A vacuum pump of 80 W runs in a sheet box beside its machine. This piece closes the box's front and lets air through. Heights are from the bench.

- It fits inside the hood, which is open at the front: 197 mm wide inside, with its roof at 220.5 mm and both upper corners cut at 45° by 19 mm. It is joined to the hood for good, and they are coated together.
- Its lower edge is at 3 mm, level with the floor sheet. That sheet's lip stands right behind it, up to 15 mm.
- Mains parts lie inside, so no finger may enter (12 mm probe).
- At least 40 cm² of open area.
- Workshop use; 200 a year.

The hood already gives the outline, so the real choice is how to let air in. I cut the vents by laser in the same pass as the edge. DC01 at 1.5 mm welds well to a sheet steel hood and takes the same powder coat.

There are ten rows, each with six slots of 17 x 4 mm that alternate with six 4 mm holes. Together they open 46 cm², and 4 mm keeps fingers out. Mixing holes with slots leaves webs of 3 mm within a row and 11.8 mm between rows, so the wall stays stiff.

The lowest row starts at 18 mm, 3 mm above the floor's lip, which would otherwise block it. A plain border of at least 17 mm at the sides keeps the welds away from the vents. The upper corners are rounded to 3 mm to clear the hood's bends.

The part in build123d (millimetres):

```python
"""Pump front."""

import math
from build123d import *

UP = (0, 0, 1)
RIGHT = (1, 0, 0)
FRONT = (0, -1, 0)
BACK = (0, 1, 0)
CUT = Mode.SUBTRACT
PUMP_BOX = (200, 146, 222)
PUMP_T = 1.5
PUMP_BEVEL = 20
PUMP_FOOT = 3
VENT_Z, VENT_ROWS, VENT_STEP, VENT_PITCH, VENT_D, VENT_SLOT = 20, 10, 15.8, 27, 4, 17


def facing(at, way):
    """A place on a face; its z points out of the face."""
    return Location(Plane(at, x_dir=BACK if way[0] else RIGHT, z_dir=way))


def holes(d, spots, way, depth, lead_in=0):
    with Locations(*[facing(p, way) for p in spots]):
        Cylinder(d / 2, depth, align=(Align.CENTER, Align.CENTER, Align.MAX), mode=CUT)
        if lead_in:
            Cone(d / 2, d / 2 + lead_in, lead_in, align=(Align.CENTER, Align.CENTER, Align.MAX), mode=CUT)


def outline(plane, corners):
    """A sketch through corners (u, v), or (u, v, radius) where they are rounded."""
    with BuildSketch() as shape:
        Polygon(*[c[:2] for c in corners], align=None)
        for u, v, radius in (c for c in corners if len(c) == 3):
            fillet(shape.vertices().sort_by_distance((u, v, 0))[0], radius)
    return plane * shape.sketch


def prism(axis, corners, a, b, mode=Mode.ADD):
    """An outline in the two other coordinates, extruded along the axis from a to b."""
    plane, way = {"X": (Plane.YZ.offset(a), RIGHT), "Y": (Plane.XZ.offset(-a), BACK), "Z": (Plane.XY.offset(a), UP)}[axis]
    extrude(outline(plane, corners), b - a, dir=way, mode=mode)


def slots(length, width, spots, way, depth, angle=0):
    with BuildSketch(*[Plane(facing(p, way)) for p in spots]) as shape:
        SlotOverall(length, width, rotation=angle)
    extrude(shape.sketch, -depth, mode=CUT)


def pump_wall(y):
    """An end wall, which is welded into the hood at both sides and along the top."""
    w, top, r = PUMP_BOX[0] / 2 - PUMP_T, PUMP_BOX[2] - PUMP_T, 2 * PUMP_T
    slope = PUMP_BEVEL - PUMP_T * (2 - math.sqrt(2))
    prism("Y", [(-w, PUMP_FOOT), (w, PUMP_FOOT), (w, top - slope, r), (w - slope, top, r), (slope - w, top, r), (-w, top - slope, r)], y, y + PUMP_T)


d, rows = PUMP_BOX[1] / 2, [VENT_Z + VENT_STEP * k for k in range(VENT_ROWS)]
with BuildPart() as front:
    pump_wall(-d)
    holes(VENT_D, [((k - 3) * VENT_PITCH + VENT_D / 2, -d, z) for k in range(6) for z in rows], FRONT, PUMP_T)
    slots(VENT_SLOT, VENT_D, [((k - 2.5) * VENT_PITCH + VENT_D / 2, -d, z) for k in range(6) for z in rows], FRONT, PUMP_T)

result = front.part
```
